This plate closes the connector box at the back of an industrial robot's base and carries every line that enters the robot. Positions are in mm from the plate's centre, x across and y up.

- Box end: 200 × 140 outside. Four M6 screws at (±88, ±58) pass through the plate.
- Power socket centred at (0, 35): body opening 112 × 35, four M4 screws at x ±65 and 16 above and below its centre.
- Signal socket centred at (0, −35): body opening 86 × 35, M4 screws at x ±51.5, likewise 16 above and below.
- Cable tray behind: two M5 screws at (±65, −21).
- Two M14 air fittings at (±81, 0).
- One M4 earth screw at (−68, −57).
- The sockets must be replaceable from outside, with no loose nuts behind.
- Dry, dusty hall; plugs are pushed in by hand.
- 300 a year.

Everything here is a hole or window in one flat face, so I laser-cut the plate from S355 sheet and tap it. No bend is needed, because the box supplies the depth.

The sheet is 4.76 mm thick. That gives an M4 thread 4.76 / 0.7 = 6.8 pitches, enough to hold the sockets and the earth screw without nuts. The M6 and M5 screws only pass through, so their holes are 6.6 and 5.5 mm. The air fittings get 14.2 mm.

The plate follows the box at 200 × 140, with 4 mm corner radii. The two windows leave a 35 mm band between them and 17.5 mm above and below, which keeps the plate stiff when a plug is pushed home. Window corners have a 2 mm radius. The plate is painted, but the earth screw needs bare metal under its terminal.

The model, in OpenSCAD:

```openscad
// Connector plate.

$fn = 96;

CLEARANCE_M5 = 5.5;
CLEARANCE_M6 = 6.6;
SHEET = 4.76;
SHEET_CORNER = 4;
PORT_Z = 98;
BOX_W = 200;
BOX_H = 140;
// Sockets, as screws, cutout
POWER_SOCKET = [130, 112];  // Han 24 B
SIGNAL_SOCKET = [103, 86];  // Han 16 B
SOCKET_SCREWS = 32;
SOCKET_CUTOUT = 35;
SOCKET_Y = 35;
EARTH_AT = [-68, -57];  // on the connector plate and on the base behind it
TRAY_Z = 77;
TRAY_SCREWS = 130;
TOOL_PORTS = [[-30, 32, 14.2], [2, 54, 14.2], [30, 36, 16.2]];  // ports on the robot's wrist, as across, height, hole; this plate takes only the first one's hole size, for its air fittings

AIR_INLETS = 162;
SOCKET_THREAD = 4;
SOCKET_ROWS = [[POWER_SOCKET, SOCKET_Y], [SIGNAL_SOCKET, -SOCKET_Y]];
eps = 0.1;

module grid(w, h) {
    for (x = [-w / 2, w / 2], y = h == 0 ? [0] : [-h / 2, h / 2])
        translate([x, y]) children();
}

module pad(w, h, r) {
    offset(r) square([w - 2 * r, h - 2 * r], center = true);
}

module holes() {
    grid(BOX_W - 24, BOX_H - 24) circle(d = CLEARANCE_M6);
    translate([0, TRAY_Z - PORT_Z]) grid(TRAY_SCREWS, 0) circle(d = CLEARANCE_M5);
    for (row = SOCKET_ROWS)
        translate([0, row[1]]) grid(row[0][0], SOCKET_SCREWS) circle(d = SOCKET_THREAD);
    translate(EARTH_AT) circle(d = SOCKET_THREAD);
    grid(AIR_INLETS, 0) circle(d = TOOL_PORTS[0][2]);
}

module socket_windows() {
    for (row = SOCKET_ROWS)
        translate([0, row[1]]) pad(row[0][1], SOCKET_CUTOUT, 2);
}

difference() {
    linear_extrude(SHEET) pad(BOX_W, BOX_H, SHEET_CORNER);
    translate([0, 0, -eps]) linear_extrude(SHEET + 2 * eps) {
        holes();
        socket_windows();
    }
}
```
